Lower half of a quadcopter's slide-in battery case, changed by hand on the beach. Origin: middle of the case's front face, on the bay's floor; y aft, z up, mm.

- Bay: 50.4 wide, 20.9 high. At the tail it widens to 61.8; the jambs' inner faces are at y 162.4. The case may stand out behind.
- Hold 300 g against 3 g (9 N); release without tools.
- Cells: 46 x 154 x 16, 15.2 V lithium, needing 1.6 to swell.
- Front: XT60 socket centred at z 14.2, body 15.5 x 8, nose 13 x 6; it is pushed back as it mates. Silicone fills the gap round its nose.
- Rear: gauge board 40 x 15, centred x 1, z 8.9; 3 mm lamps at x -7, -2, 3, 8; button at x 16, under a film 34.6 x 13.6 x 0.15.
- A flat lid closes the top, at z 19.1, for good. Under it hang a tongue that fills the slot above the socket's nose, a rib that holds the socket down, a bulkhead behind the cells and ribs that back the gauge board.
- Spray; flame-retardant. 5,000 yearly.

Wet hands need something to squeeze, so the latch is part of the tray. On each side a springy arm, 2.6 mm thick and 12 mm high, runs aft from y 138 and ends in a lipped finger tab. A barb on it hooks about 1 mm over the inner face of the bay's jamb. Roughly 6 N on each tab frees it; at the arm's root that is 6 x 40 / 13.5 = 18 MPa, which PC-ABS stands repeatedly. The V0 grade meets the flame requirement.

The walls are 1.2 mm and the case is 50 mm wide, so the cells have about half a millimetre at each side and 1.7 mm above. The front corners and lower edge are cut back to find the bay.

Stops behind the XT60 socket take the push of plugging in, and a low wall keeps the cells off it. At the rear, five holes serve the lamps and button. A shallow recess takes the film, and the wall is thickened behind it.

The part in build123d (millimetres):

```python
"""Battery tray. The middle of the case's front face, on the bay's floor, lies at x 0, y -64, z 65.1."""

from functools import cache
from build123d import *

FINE_DRAFT = 0.75
LEAST_DRAFT = 0.6
WALL = 1.6
PLAY = 0.2
HALF_L = 100
BELLY_Z = 63.5
FRAME_Z = 86
LAMP_D = 3
PCB_T = 1.6
PACK_W, PACK_FRONT, PACK_END, PACK_WALL, PACK_NOSE = 50, -64, 117.5, 1.2, 2
PACK_Z, PACK_TOP, DIRECTOR = BELLY_Z + WALL + PLAY, FRAME_Z - 0.3, 0.3
CELLS, CELLS_Y = (46, 154, 16), 29  # the welded case leaves them 1.7 mm, just over a tenth, to swell, and 0.5 at each side
XT60 = (15.5, 8)
XT60_NOSE = (13, 6, 7)
XT60_Z = 79.3
SNAP_X, SNAP_SPLAY, SNAP_T, SNAP_ROOT, SNAP_H, BARB, FINGER_LIP = 26.3, 0.07, 2.6, 74, 12, 1.2, 2.5  # 6 N on each tab frees the barbs
GUARD_T = 1.5
JAMB = HALF_L - WALL
GAUGE_BOARD = (40, 15)
GAUGE_LAMPS, GAUGE_BUTTON, GAUGE_RIBS, GAUGE_Z = (-7, -2, 3, 8), 16, (-10.6, 11.1), PACK_Z + PACK_WALL + GAUGE_BOARD[1] / 2
SWITCH_H = 5.5
OVERLAY = (-11.8, 22.8, 13.6)
OVERLAY_R = 2
KEY_D = 8
OVERLAY_Y = PACK_END - 0.3
GAUGE_Y = OVERLAY_Y - 0.05 - SWITCH_H - PCB_T


def both_sides(half):
    return half + [(-x, y, r) for x, y, r in reversed(half) if x]


def rectangle(x0, x1, y0, y1, r=0):
    return [(x0, y0, r), (x1, y0, r), (x1, y1, r), (x0, y1, r)]


def outline(corners, z=0, inset=0):
    """A plan through corners (x, y, radius) at height z, drawn in by inset."""
    area = sum(a[0] * b[1] - b[0] * a[1] for a, b in zip(corners, corners[1:] + corners[:1]))
    with BuildSketch() as plan:
        Polygon(*[c[:2] for c in corners[::1 if area > 0 else -1]], align=None)
        for x, y, r in corners:
            if r:
                fillet(plan.vertices().sort_by_distance((x, y, 0))[0], r)
        if inset:
            offset(amount=-inset, kind=Kind.INTERSECTION)
    return Pos(0, 0, z) * plan.sketch


def block(x0, x1, y0, y1, root, tip, draft=FINE_DRAFT, mode=Mode.ADD):
    """A rib, pad or pocket that narrows from the height root to the height tip."""
    extrude(outline(rectangle(x0, x1, y0, y1), root), amount=tip - root, taper=draft, mode=mode)


def rod_y(x, z, d, y0, y1, mode=Mode.ADD):
    with Locations(Location((x, (y0 + y1) / 2, z), (90, 0, 0))):
        Cylinder(d / 2, abs(y1 - y0), mode=mode)


def across_x(points, x0, x1, mode=Mode.ADD):
    """A section (y, z) carried from x0 to x1."""
    with BuildSketch(Plane.YZ.offset(x0)) as section:
        Polygon(*points, align=None)
    extrude(section.sketch, amount=x1 - x0, dir=(1, 0, 0), mode=mode)


PACK_PLAN = both_sides([(PACK_W / 2 - PACK_NOSE, PACK_FRONT, 2), (PACK_W / 2, PACK_FRONT + 2 * PACK_NOSE, 2), (PACK_W / 2, PACK_END, 2)])
PACK_SEAM = PACK_TOP - PACK_WALL - DIRECTOR
GAUGE_HOLES = [(x, LAMP_D + PLAY) for x in GAUGE_LAMPS] + [(GAUGE_BUTTON, KEY_D)]


@cache
def tray_form(wall):
    """The tray's outside, or with a wall the room in it; its nose is chamfered to find the bay."""
    with BuildPart() as form:
        extrude(outline(PACK_PLAN, PACK_SEAM, wall), amount=PACK_Z + wall - PACK_SEAM, taper=FINE_DRAFT)
        rise = PACK_NOSE + 1.4 * wall
        across_x([(PACK_FRONT, PACK_Z), (PACK_FRONT + rise, PACK_Z), (PACK_FRONT, PACK_Z + rise)], -PACK_W / 2, PACK_W / 2, Mode.SUBTRACT)
    return form.part


def overlay_outline(grow):
    """Seen from behind, on the floor of its recess."""
    x0, x1, high = OVERLAY
    with BuildSketch(Plane.XZ.offset(-OVERLAY_Y)) as film:
        with Locations(((x0 + x1) / 2, GAUGE_Z)):
            RectangleRounded(x1 - x0 + 2 * grow, high + 2 * grow, OVERLAY_R + grow)
    return film.sketch


floor, plug, jamb, wall = PACK_Z + PACK_WALL, PACK_FRONT + PACK_WALL, JAMB - 0.15, CELLS_Y - CELLS[1] / 2 - PLAY
with BuildPart() as tray:
    add(tray_form(0))
    # Snap arms with a barb behind the bay's jamb, and finger tabs with a lip to pull by; as (out from the inner face, y)
    arm = [(SNAP_T, SNAP_ROOT), (SNAP_T, jamb - 5), (SNAP_T + PLAY + BARB, jamb - 0.8), (SNAP_T + PLAY + BARB, jamb), (SNAP_T, jamb), (SNAP_T, PACK_END - 3),
           (SNAP_T + FINGER_LIP, PACK_END - 2), (SNAP_T + FINGER_LIP, PACK_END), (0, PACK_END), (0, SNAP_ROOT + 2)]
    arm = [(PACK_W / 2 - 0.6, SNAP_ROOT - 5), *[(SNAP_X + out + SNAP_SPLAY * (y - SNAP_ROOT), y) for out, y in arm], (PACK_W / 2 - 0.6, SNAP_ROOT + 2)]
    for s in (1, -1):
        extrude(outline([(s * x, y, 0) for x, y in arm], PACK_SEAM), amount=-SNAP_H, taper=FINE_DRAFT)
    add(tray_form(PACK_WALL), mode=Mode.SUBTRACT)
    block(-XT60_NOSE[0] / 2 - PLAY, XT60_NOSE[0] / 2 + PLAY, PACK_FRONT - 1, plug + 1, PACK_SEAM, XT60_Z - XT60_NOSE[1] / 2 - 0.1, mode=Mode.SUBTRACT)
    for s in (1, -1):  # seat and backstops of the socket
        block(s * 5.6, s * 7.1, plug - 0.3, plug + 9, floor, XT60_Z - XT60[1] / 2 - 0.02)
        block(s * 5.9, s * 11, plug + 8.15, plug + 9.9, floor, XT60_Z + 3)
        block(s * 6.2, s * 7.9, plug + 9, wall - 0.5, floor, XT60_Z + 2)
    block(0.6 - PACK_W / 2, PACK_W / 2 - 0.6, wall - GUARD_T, wall, floor, floor + 8)
    block(OVERLAY[0] - 1, PACK_W / 2 - 1, OVERLAY_Y - PACK_WALL - 0.1, OVERLAY_Y - 0.6, floor, GAUGE_Z + OVERLAY[2] / 2 + 1)  # keeps the wall whole behind the overlay's recess
    for x in GAUGE_RIBS:  # the gauge board stands against these
        block(x - 0.75, x + 0.75, GAUGE_Y + PCB_T + 0.05, PACK_END - 0.6, floor, GAUGE_Z + 4, LEAST_DRAFT)
    for x, d in GAUGE_HOLES:
        rod_y(x, GAUGE_Z, d, PACK_END - 2, PACK_END, Mode.SUBTRACT)
    extrude(overlay_outline(PLAY), amount=-1, mode=Mode.SUBTRACT)

result = tray.part
```
